We need a spring that holds a microplate in its nest on a shaker. Two work side by side at one end and press the plate against the opposite wall. By friction (take 0.3) they must hold 65 g at 37 m/s², which is 2.4 N, with ample reserve. Pushing a plate in from above, or pulling it out, may take 12 N for the pair.

Measure x from the nest's end wall into the nest, z from the holder's underside.

- Seated plate: flange face at x 0.74 ±0.25, from z 3.75 to 6.16.
- Pocket in the wall, open to the nest and below: back at x -3.5, 18.4 mm high, narrowing from 10.4 to 8.4 mm wide.
- Under the holder: a shallow recess 7.6 mm wide, to x 11.5, with a 2.4 mm plastic peg at x 5.5. Nothing of the spring may hang below z 0.

Water and 70% ethanol reach it. Annual quantity 12,000.

A plate must go in with one push, yet not creep or climb while shaken. I use a hairpin of stainless spring steel 301, 7 x 0.35 mm, which stands water and ethanol. At 12,000 a year it is stamped and formed from strip.

**Force.** I estimate 5.3 N a clip after 1.8 mm of travel, still to be tested. Friction on both ends of the plate then gives 2 x 2 x 5.3 x 0.3 = 6.4 N against 2.4 N. The top bend sees 5.3 x 12.7 mm / 0.143 mm³ = 470 MPa, about half the yield strength of hard-rolled 301.

This force needs a free crest well inside the nest. At x 1.32 a seated flange would push it back only 0.58 mm. That gives 5.3 x 0.58 / 1.8 = 1.7 N a clip and 2 x 2 x 1.7 x 0.3 = 2.0 N of friction, short of the 2.4 N. So the leg slopes out by 12° to a free crest at x 2.54, 1.8 mm past the flange's face.

Pulling a plate out takes the 6.4 N and its weight, 0.6 N: 7.0 N of the 12 N allowed. Pushing it in takes friction and the leg's slope, about 2 x 5.3 x (2 x 0.3 + 0.21) = 8.6 N.

**Shape.**

- The hairpin is 18 mm high, which gives the hanging leg a long, soft travel inside the pocket.
- A ramp at 24° leads the flange in; the bulge below it gives way by about 0.5 mm.
- The crest presses on the side of the flange, at z 5.1. Below it the tail turns back 25°, so the cut end stays off the plate.
- Inner bend radii are 1.4 mm, four thicknesses, against cracking.
- The flat foot has a 2.6 mm hole for the peg. The clip goes in from below, its crest pressed back a little to pass the holder's floor.

The model, in CadQuery:

```python
"""Leaf clip."""

from math import atan2, radians, tan
import cadquery as cq

NEST_L = 128.5
FLOOR = 2.5
ROOT_R = FLOOR / 2
CLIP_W = 7
CLIP_T = 0.35
CLIP_BEND = 1.4
CLIP_BULGE, CLIP_RAMP, CLIP_TAPER = 1.1, 24, 7  # so that the longest plate's flange passes
CLIP_LEAN, CLIP_APEX_Z, CLIP_KNEE, CLIP_TAIL, CLIP_TAIL_H = 3.5, 22.8, 0.7, 25, 1.4
CLIP_GRIP = 1.88  # a seated flange pushes the free crest back by this, less 0.08 for the crest's rounding
CLIP_FOOT = 11
CLIP_PLAY = 0.1
PEG_X = 5.5
PEG_D = 2.4
POCKET_DEPTH = 3.5
PLATE = (127.76, 85.48, 14.35)
PLATE_FLANGE = 2.41
LEDGE_Z = FLOOR + ROOT_R


def clip_path():
    """The strip's middle line, x from the wall: foot, back leg, hairpin, ramp, taper, and the leg whose crest presses on the plate's flange."""
    lean, ramp, taper, tail = (tan(radians(angle)) for angle in (CLIP_LEAN, CLIP_RAMP, CLIP_TAPER, CLIP_TAIL))
    heel = CLIP_PLAY + CLIP_T / 2 - POCKET_DEPTH
    apex = heel + (CLIP_APEX_Z - CLIP_T / 2) * lean
    bulge_z = CLIP_APEX_Z - (CLIP_BULGE - apex) / ramp
    crest, crest_z = NEST_L - PLATE[0] + CLIP_GRIP - CLIP_T / 2, LEDGE_Z + PLATE_FLANGE / 2
    return [(CLIP_FOOT, CLIP_T / 2), (heel, CLIP_T / 2), (apex, CLIP_APEX_Z), (CLIP_BULGE, bulge_z),
            (CLIP_KNEE, bulge_z - (CLIP_BULGE - CLIP_KNEE) / taper), (crest, crest_z), (crest - CLIP_TAIL_H * tail, crest_z - CLIP_TAIL_H)]


def left_of(start, end):
    """The unit normal to the left of the line from start to end."""
    return cq.Vector(0, 0, 1).cross((end - start).normalized())


def draw_side(outline, points):
    """Draw the strip's left side along the middle line, with its bends, from the current point."""
    radius = CLIP_BEND + CLIP_T / 2
    for before, corner, after in zip(points, points[1:], points[2:]):
        come, go = (corner - before).normalized(), (after - corner).normalized()
        turn = atan2(come.cross(go).z, come.dot(go))
        setback = radius * tan(abs(turn) / 2)
        bend = radius if turn > 0 else -radius
        n1, n2 = left_of(before, corner), left_of(corner, after)
        middle = (n1 + n2).normalized()
        tangent = corner - come * setback
        start = tangent + n1 * (CLIP_T / 2)
        mid = tangent + (n1 - middle) * bend + middle * (CLIP_T / 2)
        end = corner + go * setback + n2 * (CLIP_T / 2)
        outline = outline.lineTo(start.x, start.y).threePointArc(mid, end)
    last = points[-1] + left_of(points[-2], points[-1]) * (CLIP_T / 2)
    return outline.lineTo(last.x, last.y)


path = [cq.Vector(x, z, 0) for x, z in clip_path()]
back = path[::-1]
foot = path[0] + left_of(path[0], path[1]) * (CLIP_T / 2)
tip = back[0] + left_of(back[0], back[1]) * (CLIP_T / 2)

outline = draw_side(cq.Workplane("XZ").moveTo(foot.x, foot.y), path)
outline = draw_side(outline.lineTo(tip.x, tip.y), back)
clip = outline.close().extrude(CLIP_W / 2, both=True)

peg_hole = cq.Workplane("XY").moveTo(PEG_X, 0).circle(PEG_D / 2 + CLIP_PLAY).extrude(CLIP_T)
clip = clip.cut(peg_hole)

result = clip
```
